In a leg brace, this piece joins the foot to the ankle joint and gives two stop pins something to push on. Datum is the ankle pivot. A bought bush, 14 mm outside and 4 mm long, sits there on a 12 mm sleeve, between washers 4.1 mm apart. The pins are 6 mm thick with hard, flat ends; their axes cross pivot level 20.3 mm in front and behind, spread 5° outward going up, and their ends rest 3 mm below that level along the axes. Below, a foot plate offers an upright slot 24.06 mm wide, from 28 mm under the pivot, with M4 screws coming through its floor 35 and 52 mm under the pivot; nothing may reach lower than 85 mm. The joint turns 10° each way and bears 120 N m at either end. 400 are needed a year.

The washers leave 4.1 mm, so the piece is a flat 4 mm plate, cut to outline. It is 420 stainless, hardened because of the pins.

At the stop a pin touches 21 mm from the pivot: 120 / 0.021 = 5.7 kN. A flat shoulder turned 10° would meet the pin on its corner, so each shoulder is crowned to R20. The contact is then a 4 mm line at √(5700 × 110 000 / (π × 20 × 4)) = 1.6 GPa, which only hardened steel bears.

The head has a 12 mm radius, which leaves 5 mm round the bush's seat. The leg is 24 mm wide and fills the slot, so its edges carry the moment and the two tapped M4 holes only hold it in. Where it enters the slot, bending is 120 000 / (4 × 24² / 6) = 310 MPa. The bush's seat and the leg's edges are ground, as both must fit closely.

The part in build123d (millimetres):

```python
"""Stirrup."""

import math
from collections import namedtuple
from build123d import *

POINT = math.tan(math.radians(20))
Bore = namedtuple("Bore", "at along d depth kind sink pitch thread point", defaults=("drill", 0, 0, 0, POINT))
DOWN, UP = (0, 0, -1), (0, 0, 1)
CHANNEL_X = 20.3
CHANNEL_TILT = 5
PIN_TIP = 3
CROWN_R = 20
CROWN_IN = 2.5
CROWN = Vector(CHANNEL_X, 0) + Vector(-CROWN_IN, -PIN_TIP - CROWN_R).rotate(Axis.Z, -CHANNEL_TILT)
STIRRUP_T, STIRRUP_R, STIRRUP_BORE, STIRRUP_SHOULDER, SHOULDER_END = 4, 12, 14, 24.5, -10
LEG_W = 24
LEG_Y = (-27, -76)
STIRRUP_SCREWS = (-35, -52)
STIRRUP_TAPER = ((17, -17, 6), (LEG_W / 2, LEG_Y[0] + 1.5, 6), (LEG_W / 2, LEG_Y[1], 1))
STIRRUP_BORES = (Bore((0, 0, STIRRUP_T / 2), DOWN, STIRRUP_BORE, 6, "ream", STIRRUP_BORE + 0.5),
                 *(Bore((0, y, -STIRRUP_T / 2), UP, 4, 7, "tap", 0, 0.7, 5.5) for y in STIRRUP_SCREWS))


def rounded(corners, plane=Plane.XY):
    """A polygon of (x, y, corner radius)."""
    with BuildSketch() as sketch:
        Polygon(*(c[:2] for c in corners), align=None)
        for x, y, radius in corners:
            if radius:
                fillet(sketch.vertices().sort_by_distance((x, y, 0))[0], radius)
    face = sketch.face()
    return plane * (face if face.normal_at().Z > 0 else -face)


def half_section(profile, bore=()):
    """The half section of a turned piece from its outside and its bore, both as (diameter, z) from the lower end."""
    inside = bore or ((0, profile[0][1]), (0, profile[-1][1]))
    return rounded([(d / 2, z, 0) for d, z in (*profile, *reversed(inside))], Plane.XZ)


def drill(bores):
    """Cuts the holes in the piece that is being built. Threads are plain, at the major diameter."""
    for b in bores:
        core = b.d - b.pitch
        wall = [(b.d, 0), (b.d, b.thread), (core, b.thread), (core, b.depth)] if b.kind == "tap" else [(b.d, 0), (b.d, b.depth)]
        if b.sink:
            wall[:1] = [(b.sink, 0), (b.d, (b.sink - b.d) / 2)]
        tip = b.depth + (0 if b.kind == "flat" or core > 20 else core / 2 * b.point)
        plane = Plane(origin=b.at, z_dir=b.along)
        revolve(plane * half_section(wall, ((0, 0), (0, tip))), Axis(b.at, b.along), mode=Mode.SUBTRACT)


def stirrup_outline(stock=0):
    """The stirrup's head, its crowned shoulders and its leg, with that much on each of the leg's edges."""
    with BuildSketch() as outline:
        side = ((STIRRUP_SHOULDER, 0, 0), (STIRRUP_SHOULDER, SHOULDER_END, 3), STIRRUP_TAPER[0], *((x + stock, y, r) for x, y, r in STIRRUP_TAPER[1:]))
        add(rounded((*side, *((-x, y, r) for x, y, r in reversed(side)))))
        with BuildSketch(mode=Mode.SUBTRACT):
            Rectangle(60, -2 * SHOULDER_END)
            with Locations(CROWN, (-CROWN.X, CROWN.Y)):
                Circle(CROWN_R, mode=Mode.SUBTRACT)
        Circle(STIRRUP_R)
        fillet(outline.vertices().filter_by(lambda v: abs(math.hypot(v.X, v.Y) - STIRRUP_R) < 0.01 and v.Y < -1), 1.5)
    return outline.sketch


with BuildPart() as stirrup:
    extrude(stirrup_outline(), STIRRUP_T / 2, both=True)
    drill(STIRRUP_BORES)

result = stirrup.part
```
